Under a quadcopter's motor controller board we want a second electrical barrier, between the solder joints and the frame plate. The plate is itself an insulator, so over most of the area this is a precaution and should cost next to nothing.

From the board's centre, X forward: the board is 28 mm square, with solder tabs that reach 16.3 mm out on both sides, and sits 1.6 mm above the plate, on four nuts at (±10, ±10) that reach in to 7.7 mm from the centre lines. The two battery joints matter most. Their 1.8 mm holes lie at (-12.1, ±1.8), partly over a slot in the plate that runs from x = -12.1 to -14.3. The leads, 1.8 mm thick, come in from the rear along the plate, and their bared ends run under the board's edge to these holes. An aerial 0.6 mm thick passes down through the plate at (-13.9, -3.4) and must stay free. The part has to stay put in crashes. 3,000 a year.

A flat barrier in a 1.6 mm gap can be a film: self-adhesive PET, 0.25 mm thick, die-cut. It leaves 1.35 mm for the joints and needs no fixing.

The nuts give it the shape of a cross. Both arms are 14.8 mm wide, so their edges lie 7.4 mm from the centre lines and clear the nuts by 0.3 mm.

Lengthwise the cross is 26 mm long. It ends at x = -13, level with the outer edge of the battery holes, so it covers the part of the slot that lies under them, though its last 0.9 mm has no plate to stick to. That is about half a millimetre short of the aerial. For the battery joints the cross alone is too short: their bared leads run on over the open slot for another 1 mm, to the board's edge, and would have neither film nor plate beneath. So the film has a tongue at the rear, 5.6 mm wide about the centre line and reaching to x = -16, which makes it 29 mm long in all. The tongue closes the slot under both leads, sticks to 1.7 mm of plate behind it and passes the aerial by 0.3 mm. The leads rise by the film's 0.25 mm where they cross it. Across, it is 31 mm, with gently bowed ends that reach under the roots of the middle tabs. Further out, the plate alone insulates the tabs. Corners are rounded to 1 mm, so they lift less easily.

The part in build123d (millimetres):

```python
"""Insulator. Self-adhesive film under the speed controller and the joints of its leads."""

from build123d import *

FILM_L, FILM_W, FILM_T, FILM_BULGE, FILM_NOTCH = 28, 31, 0.25, 1, 7.4
FILM_TONGUE_X, FILM_TONGUE_W = -16, 5.6  # closes the plate's slot under the battery leads, and passes the aerial

with BuildPart() as film:
    with BuildSketch() as outline:
        with BuildLine():
            side, end = FILM_W / 2 - FILM_BULGE, FILM_L / 2 - FILM_BULGE
            Polyline((FILM_NOTCH, side), (FILM_NOTCH, FILM_NOTCH), (end, FILM_NOTCH), (end, -FILM_NOTCH), (FILM_NOTCH, -FILM_NOTCH), (FILM_NOTCH, -side))
            ThreePointArc((FILM_NOTCH, side), (0, FILM_W / 2), (-FILM_NOTCH, side))
            ThreePointArc((FILM_NOTCH, -side), (0, -FILM_W / 2), (-FILM_NOTCH, -side))
            Polyline((-FILM_NOTCH, side), (-FILM_NOTCH, FILM_NOTCH), (-end, FILM_NOTCH), (-end, FILM_TONGUE_W / 2), (FILM_TONGUE_X, FILM_TONGUE_W / 2),
                     (FILM_TONGUE_X, -FILM_TONGUE_W / 2), (-end, -FILM_TONGUE_W / 2), (-end, -FILM_NOTCH), (-FILM_NOTCH, -FILM_NOTCH), (-FILM_NOTCH, -side))
        make_face()
        fillet(outline.vertices(), 1)
    extrude(amount=FILM_T)

result = film.part
```
